A reception robot has a frame of upright aluminium posts and a formed plastic front shell. Four identical pieces, two on each side, brace the posts in pairs and hold the shell's chest.

Datum: the posts' outer side face, halfway between a pair, at the piece's mid-height. The posts are 20 mm square, their centres 65 mm ahead and 65 mm behind, each with a groove that takes M5 nuts at any height. The shell carries a block with a flat, rearward face 138 mm ahead. The block is 22 mm wide and 50 mm high, with an M4 thread 17 mm outboard of the posts' face. At the rear post, a 2 mm bracket for the rear shell lies on the piece's outer face, under the same two screws.

The shell's depth varies by 2 mm either way, and the piece must follow it. A visitor's 50 N push on the screen, which sits above the upper pair, brings about 43 N rearward on one piece. Dry indoor use; 400 a year.

A flat strip on the posts' side faces braces them best, and one bend at its front makes the tab that meets the shell's block. So it is a single L of 3 mm 5052, cut by laser and left bare, as it stays dry and out of sight.

The strip is 60 mm high, which leaves room for two M5 screws on each post, 36 mm apart. With two at each end, the rail holds the posts square instead of hinging on them.

The four holes are slots that let the rail slide 2.5 mm each way, so it is pushed up to the block and then tightened. Height is set along the posts' grooves. The tab's 5.5 mm hole leaves the M4 screw some float.

The push acts 15.5 mm outboard of the strip's middle: 43 N × 15.5 mm = 0.67 N m, or 9 MPa where two slots leave 49 mm of the height. The strip runs 14 mm past the rear post's centre.

The part in CadQuery (millimetres):

```python
"""Side rail. Braces a pair of posts, and its tab takes the front shell. It is set in depth by its slots, and in height along the posts.

The origin lies in the robot's middle plane, 110 mm inboard of the posts' outer side face; x points outboard and y rearward."""

import cadquery as cq

RAIL_FRONT_X = 127
RAIL_HOLE = 5.5
ALU_T = 3
ADJUST = 2.5  # each way, in the slots that set the shells on the frame
POST = 20
POST_X = 100
POST_Y = 65
RAIL_H, RAIL_PITCH, RAIL_FRONT_Y, RAIL_TAB, RAIL_END = 60, 36, -138, 12, 14
CLEAR = {2.5: 2.7, 3: 3.4, 4: 4.5, 5: 5.5, 6: 6.6}


# Slots along y for the screws in the posts' outer faces
post_slots = (
    cq.Workplane("YZ", origin=(POST_X + POST / 2 - 1, 0, 0))
    .rarray(2 * POST_Y, RAIL_PITCH, 2, 2)
    .slot2D(2 * ADJUST + CLEAR[5], CLEAR[5])
    .extrude(ALU_T + 2)
)

front_hole = (
    cq.Workplane("XZ", origin=(RAIL_FRONT_X, RAIL_FRONT_Y + ALU_T / 2, 0))
    .circle(RAIL_HOLE / 2)
    .extrude(5, both=True)
)

x, front = POST_X + POST / 2, RAIL_FRONT_Y
tab_end, rear = RAIL_FRONT_X + RAIL_TAB, POST_Y + RAIL_END

# The folded sheet; the bend has an inside radius of ALU_T
rail = (
    cq.Workplane("XY")
    .moveTo(tab_end, front)
    .lineTo(x + 2 * ALU_T, front)
    .tangentArcPoint((x, front + 2 * ALU_T), relative=False)
    .lineTo(x, rear)
    .lineTo(x + ALU_T, rear)
    .lineTo(x + ALU_T, front + 2 * ALU_T)
    .tangentArcPoint((x + 2 * ALU_T, front + ALU_T), relative=False)
    .lineTo(tab_end, front + ALU_T)
    .close()
    .extrude(RAIL_H / 2, both=True)
    .edges("(|Y and >X) or (|X and >Y)")
    .fillet(6)
    .cut(post_slots)
    .cut(front_hole)
)

result = rail
```
